- The moving conductor of an 80 A DC switch; one per breaker, 300,000 a year.
- Datum: centre of a fixed 2 mm shaft, as the contacts touch; x to the right, y up.
- Pivot pin, 2.4 mm, on a swinging carrier at (3.1, 9.5). It moves on 1.2 mm to the right after the contacts touch, and the arm must yield past the shaft.
- Contact tip to be brazed on: 3.6 high, 2 wide, 1 thick, its crown at (0.5, -18.4), facing left.
- Compression spring, 4.5 outside and 3 inside, pushing left with up to 34 N at (2.6, 3.4), its seat tilted by -15°.
- Striker on the line y -6.5, hitting from the left to throw the contacts open.
- Braid end, 5 x 3 mm, to be welded on a flat side near (0.75, -7).
- Opens by 18°.

The arm is a flat lever that also carries 80 A, so I blank it from 2 mm copper and silver it. Everything it needs lies in one plane, so piercing and blanking finish its shape without a bend.

The pivot hole is 2.5 mm. At the shaft there is a slot 2.2 mm wide instead of a hole: when the contacts have met and the pivot goes on, the arm turns about its tip and moves past the shaft. That keeps the spring's force on the contacts.

A nib 1.8 mm wide, cut into the outline, centres the spring on its tilted seat. Below the shaft the left edge swells into a heel in the striker's line, and the broad area beside and below it gives the braid a flat land.

Between braid and tip the arm tapers. Its smallest section, just above the tip, is about 4 x 2 = 8 mm2, or 10 A/mm2. That is high, but the stretch is short and broad copper follows.

The model, in FreeCAD:

```python
"""Contact arm. Drawn about the main shaft as the contacts touch. The slot lets it yield about the pivot pin."""

import math

import FreeCAD as App
import Part
from FreeCAD import Vector

PLAY = 0.1
SHAFT = (9, 51)
PIN_D = 2
THROW_R = 10  # from the main shaft to the pivot pin
PIVOT_D = 2.4
OPEN = 18
ARM_T = 2
ARM_EYE_R, ARM_YIELD, HEEL = 2.9, 1.6, (-1.05, -5.6)  # the striker hits the heel
CONTACT = (9.5, 32.6)
SEAT = (2.6, 3.4)
SEAT_ANGLE = -15
MOVING_TIP = (3.6, 1, 0.7)
ARM_LAND = (-0.8, -9.8)


def turned(point, angle, about=(0, 0)):
    return Vector(*about) + App.Rotation(Vector(0, 0, 1), angle).multVec(Vector(*point))


def polar(radius, angle, about=(0, 0)):
    return turned((radius, 0), angle, about)


def rounded(points):
    """A face through the points; a third number rounds that corner."""
    corners = [Vector(p[0], p[1], 0) for p in points]
    bends = []
    for i, p in enumerate(points):
        corner = corners[i]
        if len(p) < 3:
            bends.append([corner])
            continue
        radius = p[2]
        back = (corners[i - 1] - corner).normalize()
        ahead = (corners[(i + 1) % len(corners)] - corner).normalize()
        half = back.getAngle(ahead) / 2
        length = radius / math.tan(half)
        middle = corner + (back + ahead).normalize() * (radius / math.sin(half) - radius)
        bends.append([corner + back * length, middle, corner + ahead * length])
    edges = []
    for i, bend in enumerate(bends):
        edges.append(Part.LineSegment(bends[i - 1][-1], bend[0]).toShape())
        if len(bend) == 3:
            edges.append(Part.Arc(*bend).toShape())
    return Part.Face(Part.Wire(edges))


def bar(a, b, width):
    along = (b - a).normalize() * (width / 2)
    side = Vector(-along.y, along.x, 0)
    return Part.Face(Part.Wire([
        Part.LineSegment(a - side, b - side).toShape(),
        Part.Arc(b - side, b + along, b + side).toShape(),
        Part.LineSegment(b + side, a + side).toShape(),
        Part.Arc(a + side, a - along, a - side).toShape(),
    ]))


pivot, face, height = polar(THROW_R, 90 - OPEN), CONTACT[0] + MOVING_TIP[1] - SHAFT[0], CONTACT[1] - SHAFT[1]
seat = [tuple(turned(p, SEAT_ANGLE, SEAT))[:2] for p in ((0, -2.4), (0, -0.9), (1.3, -0.9), (1.3, 0.9), (0, 0.9), (0, 2.4))]
thickness = Vector(0, 0, ARM_T)
arm = rounded([(face, height - 2.4, 1), (3.3, height - 4.3, 1), (4.5, height - 3.2, 1), (5.2, height - 0.6, 3), (6.4, -8.5, 3),
               (2.9, -1.5, 2), *seat, (3.4, 9), (1, 10.4), (-4.7, 2, 2.5), (-4, -2.4, 2.5), (0.2, -3.5, 0.8), (*HEEL, 1.4),
               (*ARM_LAND, 1), (face, -11, 3)]).extrude(thickness)
arm = arm.fuse(Part.makeCylinder(ARM_EYE_R, ARM_T, pivot)).removeSplitter()
arm = arm.cut(Part.makeCylinder(PIVOT_D / 2 + 0.05, ARM_T, pivot))
arm = arm.cut(bar(*[polar(r, 176 - OPEN) for r in (PLAY, ARM_YIELD)], PIN_D + 2 * PLAY).extrude(thickness))

result = arm.translated(Vector(0, 0, -ARM_T / 2))
Part.show(result)
```
